- Joins one pump to two solenoid cartridge valves, each of which feeds its own set of cylinders. Oil at up to 10 MPa.
- Cartridges: thread M20 × 1.5, side by side, with coils 38 across. From the mouth inward each has its ports at 18 (B), 32 (pump), 45 (A) and 62 (tank), with seals between them.
- Hoses: fittings M8 × 1 with 8 mm studs. The pump's two come from the left, the cylinders' four from above.
- It stands on a steel floor with M6 threads; valves point to the front.
- Room: a wall 56 to the right of its middle; the pump's base 76 behind its front face.
- No port may need a plug that could leak.
- 200 a year.

Both valves share pump and tank, so two straight drillings can serve both. The block is milled from 6061-T6 plate, 110 × 74 × 48 mm.

The cavities lie 54 mm apart, which leaves 16 mm between the coils. Each narrows in steps: 18.5, 17, 15.5 and 14 mm. Every port opens into its own step, so no seal is dragged over the edge of a port in the bore that it seals. Small cones lead the seals in. Behind the cavity 8 mm of metal remain.

The pump and tank galleries are 6 mm wide and drilled from the left. They cross the first cavity and end in the second, so their only openings are the hose ports. The cylinders' ports come down from the top through 3 mm ways.

Three 6.6 mm holes take the screws to the floor. The rear one passes between the two galleries, with 5.7 mm to the nearer.

CAD program (CadQuery, mm):

```python
"""Valve block."""

import cadquery as cq

PORT_M = 8
PORT_TAP = 10
OIL_WAY = 3
VALVE_BLOCK = (110, 74, 48)
VALVES_X = (-27, 27)
VALVE_Z = 22
VALVE_WAYS = {"B": 18, "P": 32, "A": 45, "T": 62}  # from the cavities' mouths
CAVITY_M = 20
CAVITY_TAP = 12
CAVITY_SEAT = (22.4, 2)
CAVITY_LEAD = 0.4
CAVITY = [(18.5, 22), (17, 36), (15.5, 49), (14, 66)]  # diameter and depth of each step: no seal passes a port in its own bore
VALVE_BOLTS = [(-46, 10), (46, 10), (0, 44)]
CLEARANCE = {3: 3.4, 4: 4.5, 5: 5.5, 6: 6.6, 8: 9, 12: 13.5}
DRILL_POINT = 0.3  # 118 degrees: times the diameter
X, Y, Z = cq.Vector(1, 0, 0), cq.Vector(0, 1, 0), cq.Vector(0, 0, 1)


def bore(body, points, way, profile):
    """Cut a turned profile of (radius, depth) at each point, along one of the axes."""
    side = cq.Vector(way.z, way.x, way.y)
    for point in points:
        plane = cq.Plane(origin=point, xDir=side, normal=side.cross(way))
        body = body.cut(
            cq.Workplane(plane).polyline(profile).close().revolve(360, (0, 0), (0, 1))
        )
    return body


def drilled(d, depth):
    """Blind holes that end in the drill's point."""
    return [(0, 0), (d / 2, 0), (d / 2, depth), (0, depth + DRILL_POINT * d)]


def tapped(m, depth, pitch):
    """Blind threads, drilled two pitches deeper."""
    drill = tap_drill(m, pitch)
    return [(0, 0), (m / 2, 0), (m / 2, depth), (drill / 2, depth)] + drilled(
        drill, depth + 2 * pitch
    )[2:]


def tap_drill(m, pitch):
    return round(m - pitch + 0.001, 1)


def cavity():
    """The stepped bore of a valve, with a chamfer round the mouth of each seal's bore."""
    profile = [(0, 0)]
    start = 0
    for d, depth in (CAVITY_SEAT, (CAVITY_M, CAVITY_TAP), CAVITY[0]):
        profile += [(d / 2, start), (d / 2, depth)]
        start = depth
    for d, depth in CAVITY[1:]:
        profile += [
            (d / 2 + CAVITY_LEAD, start),
            (d / 2, start + CAVITY_LEAD),
            (d / 2, depth),
        ]
        start = depth
    return profile + [(0, start)]


VALVE_MOUTHS = [(x, 0, VALVE_Z) for x in VALVES_X]
WORK_PORTS = [(x, VALVE_WAYS[way], VALVE_BLOCK[2]) for x in VALVES_X for way in "AB"]
PUMP_PORTS = [(-VALVE_BLOCK[0] / 2, VALVE_WAYS[way], VALVE_Z) for way in "PT"]
GALLERY_D, GALLERY_L = 6, VALVE_BLOCK[0] / 2 + VALVES_X[1] - 4

width, length, height = VALVE_BLOCK
manifold = cq.Workplane("XY").box(width, length, height, centered=(True, False, False))
manifold = bore(manifold, VALVE_MOUTHS, Y, cavity())
manifold = bore(manifold, PUMP_PORTS, X, tapped(PORT_M, PORT_TAP, 1))
manifold = bore(manifold, PUMP_PORTS, X, drilled(GALLERY_D, GALLERY_L))
manifold = bore(manifold, WORK_PORTS, -Z, tapped(PORT_M, PORT_TAP, 1))
manifold = manifold.cut(
    cq.Workplane("XY", origin=(0, 0, VALVE_Z))
    .pushPoints([(x, y) for x, y, _ in WORK_PORTS])
    .circle(OIL_WAY / 2)
    .extrude(height - VALVE_Z)
)
manifold = manifold.cut(
    cq.Workplane("XY").pushPoints(VALVE_BOLTS).circle(CLEARANCE[6] / 2).extrude(height)
)

result = manifold
```
